- Two of these carry the track beams of a 2 t loaded dumper, running across through its frame.
- Datum: machine's middle, and the top of the frame floor, on which the beam lies.
- Frame sides: 10 mm plates, outer faces 205 mm from the middle, welded to the beam.
- Track beams: inner walls 8 mm thick, from 233 to 241 mm out. A 10 mm web inside the track beam is welded against the beam's end.
- A battery cover's feet rest 80 mm above the floor, held by M6 screws 160 mm each side of the middle.
- A battery pack's end face stands 30 mm from the beam's centreline.
- Worst load: 31.8 kN upward at one end, 305 mm from the middle, with the machine balanced on one rear roller, which stands behind both beams.
- Outdoors, in mud. 300 a year.

At the frame's outer face the load has a lever of 100 mm, so the beam must take 3.18 kN m. A standard 40 x 80 mm box section with a 5 mm wall, standing upright, has about 19,500 mm³ with its rounded corners: 163 MPa, less than half of what S355 yields at. The 40 mm width leaves 10 mm to the battery.

One length runs right through both frame sides, so the bending doesn't have to cross a joint at the frame. It is sawn to 482 mm, which puts each end flush with the far face of the track beam's inner wall. The web can then be welded straight onto it.

The only machining is two M6 threads in the top wall. They lie inside the frame sides, and take less than a tenth of the section's strength there.

The model, in CadQuery:

```python
"""Cross beam, drawn along Z about its own middle, which lies 40 mm above the frame floor; +Y is up."""

import cadquery as cq

SIDES = (-1, 1)

TRACK_Y = 305
BEAM_T = 8
BEAM_HALF = 72
BEAM_INSIDE = BEAM_HALF - BEAM_T
CROSS_BEAM = (40, 80)
CROSS_BEAM_WALL = 5
PACK_COVER_Y = 160


def tube(width, height, wall, length, radius):
    """Box section along Z, about the origin."""
    outer, inner = (
        cq.Workplane("XY").box(width - 2 * w, height - 2 * w, length).edges("|Z").fillet(radius - w)
        for w in (0, wall)
    )
    return outer.cut(inner)


CROSS_BEAM_L = 2 * (TRACK_Y - BEAM_INSIDE)

result = (
    tube(*CROSS_BEAM, CROSS_BEAM_WALL, CROSS_BEAM_L, 8)
    .copyWorkplane(cq.Workplane("XZ", origin=(0, CROSS_BEAM[1] / 2, 0)))
    .pushPoints([(0, s * PACK_COVER_Y) for s in SIDES])
    .circle(6 / 2)
    .cutBlind(CROSS_BEAM_WALL + 1)
)
```
